- A replaceable bearing for the cylinder and tie links of a hydraulic grapple.
- It runs on a hardened, ground pin of 59.9 mm.
- One goes into each end of two links, 40 mm thick, and must not stand out of them. Two go end to end into each of two cylinder eyes, 80 mm thick, where grease enters at the middle of the eye.
- In the links, grease arrives from a 6 mm hole in the pin, at mid thickness.
- The seats are bored to suit, up to 80 mm. The bush is pressed in and must not turn.
- Worst load 232 kN on each, with slow swinging under grit and rare greasing.
- Eight in a grapple, 1,200 a year.

Take the worst load first. After groove and chamfers about 30 mm of length bears, so 232,000 / (60 × 30) = 129 MPa. That is too much for soft steel with little grease, so I turn the bush from 16MnCr5 tube, case-harden it and grind it inside and out. The core stays tough for pressing.

A length of 38 mm keeps it 1 mm inside each face of a link. In an 80 mm eye two of them leave a 4 mm gap in the middle, where the grease comes in.

The outside is 75.09 mm for a 75 mm seat. Pressing closes the bore by about 0.05 mm, so it is ground to 60.05 and ends at 60.0, 0.1 mm over the pin. A groove 6 mm wide and 1.5 mm deep at mid length carries grease round from the pin's hole. All edges are chamfered 1 mm.

CAD program (CadQuery, mm):

```python
"""Eye bush."""

import cadquery as cq

LEAD_IN = 1
PRESS, BUSH_CLOSES = 0.09, 0.05  # a bush's oversize, and by how much its bore closes when it is pressed in
PIN_D, EYE_BUSH_D, EYE_BUSH_L = 60, 75, 38


def turned(*profile):
    """The half section of a round piece, from (diameter, z) points."""
    return cq.Workplane("XZ").polyline([(d / 2, z) for d, z in profile]).close()


def ring_section(inside, outside, start, end):
    return turned((inside, start), (outside, start), (outside, end), (inside, end))


def bush_section(inside, outside, length, edge=LEAD_IN):
    """The half section of a ring with all four edges chamfered."""
    return turned((inside + 2 * edge, 0), (outside - 2 * edge, 0), (outside, edge), (outside, length - edge), (outside - 2 * edge, length), (inside + 2 * edge, length), (inside, length - edge), (inside, edge))


def groove(body, diameter, start, end, outside):
    """Cuts a groove of that diameter, which is open toward the diameter outside."""
    section = ring_section(min(diameter, outside), max(diameter, outside), start, end)
    return body.cut(section.revolve(360, (0, 0, 0), (0, 1, 0)))


def grease_groove(bore, length):
    return (bore + 3, length / 2 - 3, length / 2 + 3)


bush = bush_section(PIN_D + BUSH_CLOSES, EYE_BUSH_D + PRESS, EYE_BUSH_L).revolve(360, (0, 0, 0), (0, 1, 0))
bush = groove(bush, *grease_groove(PIN_D, EYE_BUSH_L), PIN_D)

result = bush
```
